Lower plate of the hub of a folding six-armed drone; 200 a year. Datum: hub centre, nose toward −y, arms at 0, 60 … 300°. An upper plate lies 39 mm above.

- Six hinge blocks, 33 mm wide: M3 at radii 147 and 176 mm, 13.5 mm either side of the arm line. Each pulls outward with up to 1.3 kN.
- A latch tab 7.5 mm wide slides through on each arm line, between radii 164.8 and 173 mm.
- Folded arms hang 180 mm from the centre.
- Six walls, 1.5 mm thick, midway between arms at radius 156.75 mm; tabs 10 mm wide, 44 mm either side of middle.
- M3 posts at (±95, ±56), (±110, ±41), (±110, ±71); power board at (±77, ±32).
- Battery pillars: M2.5 pairs 7 mm apart, along y at (±83, 0 and ±82), along x at (±40, 116).
- Two pairs of thick battery leads come up from below, near bare power lugs.

Nearly everything here is holes in a flat sheet, so the plate is routed from 2 mm phenolic laminate, which also insulates beside the power lugs.

The outline is a hexagon 320 mm across flats with its corners on the arm lines. Each corner becomes an ear 35 mm wide that covers the hinge block and ends at 179.5 mm, just short of the folded arm. The latch slot is 11 x 7.9 mm, with small corner reliefs so that a round cutter leaves room for a square tab. Wall slots are 12 x 1.7 mm, loose enough to drop six walls in together.

Two 16 x 24 mm openings near the nose let the battery leads up. Four diagonal slots in the middle fit M3 hole patterns from 30.5 to 45 mm square.

Four M3 screws share 1.3 kN, so each hole sees 330 / (3 x 2) = 55 MPa. The ears are the doubtful spot in this laminate; before flight the plate must change to carbon sheet in the same outline, insulated beside the lugs.

The part in CadQuery (millimetres):

```python
"""Bottom plate."""

from math import cos, hypot, radians, sin, tan
import cadquery as cq

PLATE_T = 2
M25, M3 = 2.5, 3
CLEAR = {M25: 2.7, M3: 3.2}
CORNER_R = 2
STRUT_X = 110
STRUT_Y = 56
FLANGE_PITCH = 15
FLANGE_HOLES = [(-FLANGE_PITCH, 0), (0, FLANGE_PITCH), (0, -FLANGE_PITCH)]
HUB_FLATS = 320
ARM_ANGLES = [60 * k for k in range(6)]
EAR_W = 35
EAR_FILLET = 4
BOTTOM_EAR_R = 179.5
WALL_R = 156.75
TAB_AT = 44
TAB_SLOT_L = 12
TAB_SLOT_W = 1.7
REAR_HOLE_Y, REAR_HOLE_D, SIDE_HOLE_X, SIDE_HOLE_D = 140, 16, 105, 12
POWER_SLOT_AT, POWER_SLOT = (26, -107), (16, 24)  # a pair of battery leads comes up through each
PILOT_SQUARES = (30.5, 45)  # flight controller patterns, M3
SPARE_HOLES = [(27, 67), (59, 25)]
BOARD_POST_AT = (77, 32)
BAY_W = 160
BAR_T = 6
BAR_SCREWS = 7
PILLAR_X, PILLAR_PITCH, REAR_PILLAR_AT = (BAY_W + BAR_T) / 2, 82, (40, 116)
PIVOT_R = 195
BRACKET_W, CHEEK_T = 33, 6
BRACKET_SCREW_Y = (BRACKET_W - CHEEK_T) / 2
BOTTOM_SCREWS_X = (-48, -19)
BLADE_FRONT = -20.5
LATCH_W = 7.5
LATCH_SLOT_L, LATCH_SLOT_W, LATCH_SLOT_GAP, LATCH_RELIEF_D = 11, LATCH_W + 0.4, 0.5, 1.6


def turned(point, angle):
    c, s = cos(radians(angle)), sin(radians(angle))
    return (point[0] * c - point[1] * s, point[0] * s + point[1] * c)


def quartered(x, y):
    return [(x, y), (-x, y), (-x, -y), (x, -y)]


def bracket_holes(stations):
    return [turned((PIVOT_R + x, side * BRACKET_SCREW_Y), a) for a in ARM_ANGLES for x in stations for side in (1, -1)]


def screw_pairs(bars):
    return [(x + dx, y + dy) for x, y, a in bars for dx, dy in (turned((side * BAR_SCREWS / 2, 0), a) for side in (1, -1))]


PILLARS = [(side * PILLAR_X, k * PILLAR_PITCH, 90) for side in (1, -1) for k in (-1, 0, 1)]
PILLARS += [(side * REAR_PILLAR_AT[0], REAR_PILLAR_AT[1], 0) for side in (1, -1)]
PILLAR_HOLES = screw_pairs(PILLARS)
COVER_HOLES = quartered(STRUT_X - FLANGE_PITCH, STRUT_Y)
OPEN_STANDOFFS = [p for dx, dy in FLANGE_HOLES[1:] for p in quartered(STRUT_X + dx, STRUT_Y + dy)]
STANDOFFS = COVER_HOLES + OPEN_STANDOFFS
BOARD_POSTS = quartered(*BOARD_POST_AT)


def hub_outline(ear_reach):
    """The hexagon with an ear, a latch slot and two wall slots for each arm."""
    half = EAR_W / 2
    root_x = HUB_FLATS / 2 / cos(radians(30)) - half * tan(radians(30))
    ear = [(root_x, -half), (ear_reach, -half), (ear_reach, half), (root_x, half)]
    plate = (
        cq.Workplane("XY")
        .polyline([turned(p, a) for a in ARM_ANGLES for p in ear])
        .close()
        .extrude(PLATE_T)
    )
    plate = plate.edges("|Z").filter(lambda e: hypot(e.Center().x, e.Center().y) < ear_reach).fillet(EAR_FILLET)
    plate = plate.edges("|Z").filter(lambda e: hypot(e.Center().x, e.Center().y) > ear_reach).fillet(CORNER_R)

    latch_plane = cq.Workplane("XY", origin=(PIVOT_R + BLADE_FRONT + LATCH_SLOT_GAP - LATCH_SLOT_L / 2, 0, 0))
    reliefs = (
        latch_plane
        .rarray(LATCH_SLOT_L - LATCH_RELIEF_D / 2, LATCH_SLOT_W - LATCH_RELIEF_D / 2, 2, 2)
        .circle(LATCH_RELIEF_D / 2)
        .extrude(PLATE_T)
    )
    latch_slot = latch_plane.rect(LATCH_SLOT_L, LATCH_SLOT_W).extrude(PLATE_T).union(reliefs)
    wall_slots = (
        cq.Workplane("XY")
        .pushPoints([(WALL_R, TAB_AT), (WALL_R, -TAB_AT)])
        .slot2D(TAB_SLOT_L, TAB_SLOT_W, 90)
        .extrude(PLATE_T)
    )
    for a in ARM_ANGLES:
        plate = plate.cut(latch_slot.rotate((0, 0, 0), (0, 0, 1), a))
        plate = plate.cut(wall_slots.rotate((0, 0, 0), (0, 0, 1), a + 30))
    return plate


power_slots = (
    cq.Workplane("XY")
    .pushPoints([POWER_SLOT_AT, (-POWER_SLOT_AT[0], POWER_SLOT_AT[1])])
    .rect(*POWER_SLOT)
    .extrude(PLATE_T)
    .edges("|Z")
    .fillet(1)
)
near, far = (hypot(side / 2, side / 2) for side in PILOT_SQUARES)

result = (
    hub_outline(BOTTOM_EAR_R)
    .cut(power_slots)
    .faces(">Z")
    .workplane(origin=(0, 0, PLATE_T))
    .polarArray((near + far) / 2, 45, 360, 4)
    .slot2D(far - near + CLEAR[M3], CLEAR[M3])
    .cutThruAll()
    .pushPoints(bracket_holes(BOTTOM_SCREWS_X) + STANDOFFS + BOARD_POSTS)
    .hole(CLEAR[M3])
    .pushPoints(PILLAR_HOLES + [p for at in SPARE_HOLES for p in quartered(*at)])
    .hole(CLEAR[M25])
    .pushPoints([(0, REAR_HOLE_Y)])
    .hole(REAR_HOLE_D)
    .pushPoints([(SIDE_HOLE_X, 0), (-SIDE_HOLE_X, 0)])
    .hole(SIDE_HOLE_D)
)
```
